- One of two like linings that clamp a steel disc in a slipping brake. The disc turns; the linings must not.
- Datum: brake axis.
- Housing recess: Ø51.4 and 5.4 deep, with two Ø10 pockets centred 23.5 from the axis at 90° and 270°. Its floor has a Ø42 hole.
- Stack in the recess: lining, disc (Ø51 × 3), lining, and a disc spring that works at 0.8 high and pushes with 56 N. The spring is Ø50 outside; its inner edge, Ø40, bears on the upper lining.
- Coil springs stand on the disc inside Ø36.6 and must stay clear.
- The pair must let the disc slip at 0.8 to 1.2 N m, dry.
- Made in 3,600 pieces a year.

The stack leaves 5.4 − 3 − 0.8 = 1.6 mm for two linings, so each is 0.8 mm thick. Phenolic friction sheet comes that thin and is cut by laser, with no mould.

The spring presses the upper lining at a radius of about 20 mm, and the housing's floor carries the lower one from 21 mm outward. With a friction of about 0.4, the two faces under 56 N give about 0.4 × 56 × (0.020 + 0.021) = 0.92 N m, inside the range but under its middle. The real friction has to be measured on the sheet.

The ring is Ø51 outside and Ø39 inside. That bore clears the coil springs by 1.2 mm all round, and the lining reaches 0.5 mm inside the disc spring's inner edge. The spring has 0.7 mm of play in the recess and the lining 0.15 mm, so on one side the edge can pass the bore by up to 0.35 mm; there the spring bears on the bore's rim. Two round lobes, Ø9.7, drop into the housing's pockets and stop the lining from turning. They have 0.15 mm of play all round, so the lining goes in by hand and lies flat.

The model, in FreeCAD:

```python
"""Small friction lining."""

import math
import FreeCAD as App
import Part
from FreeCAD import Vector


class Small:
    """Sizes of a joint module. Z is its axis, toward the cap; X is the axis of the side port."""

    disc_r = 25.5
    lining_bore_r = 19.5


LINING = 0.8
LOBE_D, LOBE_INSET, LOBE_ANGLES = 10, 2, (90, 270)


def polar(r, angle):
    return Vector(r * math.cos(math.radians(angle)), r * math.sin(math.radians(angle)), 0)


j = Small

lobe_r = LOBE_D / 2 - 0.15
lobe_at = j.disc_r - LOBE_INSET
# half the angle that a lobe takes up on the rim of the disc
half = math.degrees(math.acos((j.disc_r**2 + lobe_at**2 - lobe_r**2) / (2 * j.disc_r * lobe_at)))

edges = []
for a in LOBE_ANGLES:
    start, end = polar(j.disc_r, a - half), polar(j.disc_r, a + half)
    edges.append(Part.Arc(start, polar(lobe_at + lobe_r, a), end).toShape())
    edges.append(Part.Arc(end, polar(j.disc_r, a + 90), polar(j.disc_r, a + 180 - half)).toShape())

lining = Part.Face(Part.Wire(edges)).extrude(Vector(0, 0, LINING))
bore = Part.makeCylinder(j.lining_bore_r, LINING + 2, Vector(0, 0, -1))

result = lining.cut(bore)
Part.show(result)
```
